Design the plate that carries a hydraulic robot arm on its floor frame. Datum: the arm's vertical axis, in the plate's upper face, with y to the rear.

- Frame: 260 × 350 mm, centred at y = 65. M12 anchors at x = ±100, y = −80 and 210.
- Below: a skirt of 8 mm flat bar flush with the frame's edge, and a tube under each anchor, all welded on.
- Above: a round adapter with a 119.8 mm pilot, 3 mm deep. The arm's encoder housing, 114 mm across, hangs down through it.
- Eight M10 bolts on a 137 mm circle, at 30° and 60° from the x axis in each quadrant. Each pulls 41 kN and reaches 12.5 mm below the upper face.
- A 3 mm cable in a 10 mm rubber bush, at x = 0, y = 139.5.
- Base torque: up to 1,230 Nm.

Twelve a year, indoors, painted.

This is a flat plate with holes that must take welds and threads, so I cut it by laser from 15 mm S235. The pilot bore and threads are machined after welding, when the plate has finished moving.

Thread strength checks the thickness. The M10 bolts engage 12.5 mm, and 41 kN over about 0.75 × π × 10 × 12.5 = 295 mm² is 139 MPa in shear. The steel's shear strength is near 215 MPa, but it starts to yield at about 136 MPa, so the tightening is to be tested on a sample. The holes are tapped right through, so chips fall out and the bolts can't bottom.

The middle bore is 120 mm. It centres the adapter with 0.1 mm all round and lets the encoder housing hang through. The outline follows the frame. Anchor holes are 13.5 mm, which gives the M12 bolts some float, and a plain 10 mm hole takes the cable's bush.

The part in CadQuery (millimetres):

```python
"""Pedestal top."""

import math
import cadquery as cq

BOLTS = 12
BOLT_CIRCLE = 137
THREAD = 10
BUSH_HOLE = 10
PEDESTAL = (260, 350)
PEDESTAL_BACK = 65
PEDESTAL_TOP = 15
PEDESTAL_CORNER = 1
ANCHORS = (200, 290)
ANCHOR_HOLE = 13.5
ADAPTER_PILOT = (120, 3)
PEDESTAL_CABLE_HOLE = (0, 139.5)


def polar(radius, angle):
    return radius * math.cos(math.radians(angle)), radius * math.sin(math.radians(angle))


# Four short ties hold the unit together; the long bolts between them also mount it.
mounting_bolts = [polar(BOLT_CIRCLE / 2, 360 / BOLTS * k) for k in range(BOLTS) if k % (BOLTS // 4)]

# Its origin lies on the base's axis, in its upper face.
result = (
    cq.Workplane("XY")
    .center(0, PEDESTAL_BACK)
    .rect(*PEDESTAL)
    .extrude(-PEDESTAL_TOP)
    .edges("|Z")
    .fillet(PEDESTAL_CORNER)
    .faces(">Z")
    .workplane(origin=(0, 0, 0))
    .hole(ADAPTER_PILOT[0])
    .faces(">Z")
    .workplane(origin=(0, PEDESTAL_BACK, 0))
    .rarray(*ANCHORS, 2, 2)
    .hole(ANCHOR_HOLE)
    .faces(">Z")
    .workplane(origin=(0, 0, 0))
    .pushPoints([PEDESTAL_CABLE_HOLE])
    .hole(BUSH_HOLE)
    .faces(">Z")
    .workplane(origin=(0, 0, 0))
    .pushPoints(mounting_bolts)
    .hole(THREAD)
)
```
